A 25 kg battery, 310 mm wide and 220 mm high, slides forward into a floor-cleaning robot over a flat 4 mm steel chassis plate, and this part ends its travel and holds it when the robot is knocked about in a van, taken as 5 g or 1,230 N forward. It stands on the plate's upper face, on the centre line, with its rear face 1 mm ahead of the battery's final front face; a hose moves in an 84 mm hole whose centre is 45 mm ahead of that battery face and 90 mm to the right. Two steel straps over the battery, screwed to the plate, hold it down, so that it can't tip over the stop. The hall is dry, and 1,000 are needed a year.

The stop has one job, to take a push at the foot of the battery, so a flat tab on edge is enough. I cut it from 4 mm S235, the same steel and thickness as the chassis plate, and weld it along its lower edge, on the front only, with a fillet of 3 mm throat over the full 100 mm. A bead on the rear would fill the 1 mm gap and hold the battery off its place.

It is 100 mm wide and 20 mm high. If the whole 1,230 N acts at the top edge, the root sees 1,230 × 20 = 24.6 N m on a section of 100 × 4² / 6 = 267 mm³, which is 92 MPa against a yield of 235. The weld is the weaker section, as the push opens its root: 100 × 3² / 6 = 150 mm³ gives 164 MPa, which still holds. At 50 mm from the centre line it also ends well short of the hose's hole. The two upper corners have a 5 mm radius, so they don't catch hands or cables. There are no bends and no holes. Powder coat goes on with the welded chassis.

The model, in build123d:

```python
"""Battery stop, drawn lying flat: y = 0 is the lower edge, welded to the plate, and z = 0 the rear face, toward the battery."""

from build123d import *

PLATE = 4


def outline(points, plane=Plane.XY):
    """A closed sketch through corners (u, v) or (u, v, radius)."""
    if sum(a[0] * b[1] - a[1] * b[0] for a, b in zip(points, points[1:] + points[:1])) < 0:
        points = points[::-1]
    with BuildSketch(plane) as sketch:
        Polygon(*(p[:2] for p in points), align=None)
        for u, v, radius in (p for p in points if len(p) > 2):
            fillet(sketch.vertices().sort_by_distance((u, v, 0))[0], radius)
    return sketch.sketch


def both_halves(points):
    return points + [(-p[0], *p[1:]) for p in reversed(points)]


with BuildPart() as part:
    extrude(outline(both_halves([(50, 0), (50, 20, 5)])), PLATE)

result = part.part
```
